- Outer body of a spring-loaded cup carrier. A fitter grips it anywhere along its length in a 14 H8 bore, 14 mm long, and wants at least 20 mm of setting travel.
- Inside, a 7.92 mm rod slides on two plastic guides. Datum: the rear end face, which a hexagon on the rod strikes at the end of each stroke.
- Rear guide: spigot 9.97 mm in diameter and 2.2 mm long, flange 11.2 × 0.8 mm, pushed rearwards by the spring. It must stay inside the datum face.
- Spring: 10.9 mm outside, 32.2 mm long as fitted, with an 11 × 0.5 mm shim ahead of it.
- Front guide: spigot 11.69 mm in diameter and 3.8 mm long, pressed in. Its flange ends 41 mm from the datum and is 0.8 mm thick.
- Side load on the guides: up to 23 N. Yearly need: 1,500.

A plain cylinder of 13.96 mm, h7, lets the carrier be gripped anywhere. It is 40.2 mm long, so a 14 mm clamp has 26 mm of travel with its bore still full.

The spring chamber is 11.4 mm, which clears the 10.9 mm coils by 0.25 mm a side and leaves a 1.28 mm wall. At the rear a 2.4 mm wall has a 10 mm seat. The rear guide's flange rests on its shoulder, and the spigot stops 0.2 mm short of the datum face, so the hexagon strikes metal. The front seat is 11.6 mm, 0.09 mm under the guide, and 4.2 mm deep, so the flange lands before the spigot bottoms.

The rod binds if the seats are out of line. Both are bored with the outside in one chucking of 6061-T6 bar, to 0.03 mm in position. The rear face is turned last, and the piece is black anodised.

The model, in build123d:

```python
"""Sleeve."""

from build123d import *

BORE = 14  # H8, for the 14 mm shanks and bodies of end-of-arm tooling
BORE_PLAY = 0.04
EDGE = 0.3
BROKEN_EDGE = 0.1
SLEEVE_D, SLEEVE_L = BORE - BORE_PLAY, 41  # the length is over the front bush's flange
FLANGE_T = 0.8
SLEEVE_END = SLEEVE_L - FLANGE_T
CHAMBER_D, REAR_WALL = 11.4, 2.4
FRONT_SEAT_D = 11.6
FRONT_SEAT_L = 4.2
REAR_SEAT_D = 10
ON_Z = (Align.CENTER, Align.CENTER, Align.MIN)


def rims(part, d):
    """The round edges of that diameter."""
    return part.edges().filter_by(GeomType.CIRCLE).filter_by(lambda edge: abs(2 * edge.radius - d) < 0.001)


with BuildPart() as sleeve:
    Cylinder(SLEEVE_D / 2, SLEEVE_END, align=ON_Z)
    chamfer(rims(sleeve, SLEEVE_D).sort_by(Axis.Z)[-1], BROKEN_EDGE)
    chamfer(rims(sleeve, SLEEVE_D).sort_by(Axis.Z)[0], EDGE)
    # Seat of the front bush, spring chamber and seat of the rear bush
    with Locations((0, 0, SLEEVE_END)):
        Hole(FRONT_SEAT_D / 2, FRONT_SEAT_L)
        Hole(CHAMBER_D / 2, SLEEVE_END - REAR_WALL)
        Hole(REAR_SEAT_D / 2)
    chamfer(rims(sleeve, FRONT_SEAT_D).sort_by(Axis.Z)[-1], EDGE)

result = sleeve.part
```
